- Seals the suction side of a small vacuum fan, about 400 Pa, between the fan's flat cover and the rim of an air duct above it.
- The gap between them is 1.4 mm. Several plastic parts add up to it, so it varies by a few tenths.
- The rim is a U in plan, 1.4 mm wide. From the fan's axis, in mm: inside 22 wide, closed end at y −10.1 with corners of radius 10, open end at y 18.4. Beyond that, another wall closes the duct.
- The fan's eye, 18 across on the axis, must stay free.
- The duct's part is lowered straight down on it, and comes off for repairs.
- Dry, dusty air; 200,000 a year.

A gap that varies by tenths wants something soft. Foam 2 mm thick is pressed to 1.4 mm, by 30%, and still touches if the gap opens by a few tenths. A moulded rubber ring would need a tool and a groove, and would push the thin parts apart.

The gasket follows the rim as a horseshoe and stops at y 18.4, where the other wall takes over. Its band is 3.4 mm wide for a rim of 1.4 mm. Only 0.2 mm of the extra lies inside, so the foam hardly stands in the air and stays clear of the eye; 1.8 mm lies outside, where it allows for a gasket stuck on slightly askew.

It is cut from self-adhesive sheet on a steel-rule die and stuck to the fan's cover, which is flat and lies open at that stage. The duct then comes down on it square, without dragging.

CAD program (FreeCAD, mm):

```python
"""Fan gasket. A horseshoe under the rim of the air duct, which is called plenum here. The fan's axis is at x = 0, y = -66.5, and the top of its cover at z = 0."""

import math

import FreeCAD as App
import Part
from FreeCAD import Vector

OPENING = (126.2, 70.2)
OPENING_Y = -13
SEAL_BAND = 3
FOAM = 2
PLENUM_W = 22
PLENUM_BACK = -76.6

OPENING_BACK = OPENING_Y - OPENING[1] / 2


def plenum_outline(grow):
    front = OPENING_BACK
    back = PLENUM_BACK - grow
    x = PLENUM_W / 2 + grow
    r = PLENUM_W / 2 - 1 + grow
    cx, cy = x - r, back + r  # centre of the right corner's arc
    d = r * math.sqrt(0.5)

    p1 = Vector(-x, front, 0)
    p2 = Vector(-x, cy, 0)
    p3 = Vector(-cx, back, 0)
    p4 = Vector(cx, back, 0)
    p5 = Vector(x, cy, 0)
    p6 = Vector(x, front, 0)
    edges = [
        Part.LineSegment(p1, p2).toShape(),
        Part.Arc(p2, Vector(-cx - d, cy - d, 0), p3).toShape(),
        Part.LineSegment(p3, p4).toShape(),
        Part.Arc(p4, Vector(cx + d, cy - d, 0), p5).toShape(),
        Part.LineSegment(p5, p6).toShape(),
        Part.LineSegment(p6, p1).toShape(),
    ]
    return Part.Face(Part.Wire(edges))


gasket = plenum_outline(SEAL_BAND + 0.2).extrude(Vector(0, 0, FOAM))
gasket = gasket.cut(plenum_outline(-0.2).extrude(Vector(0, 0, FOAM)))

result = gasket.removeSplitter()
Part.show(result)
```
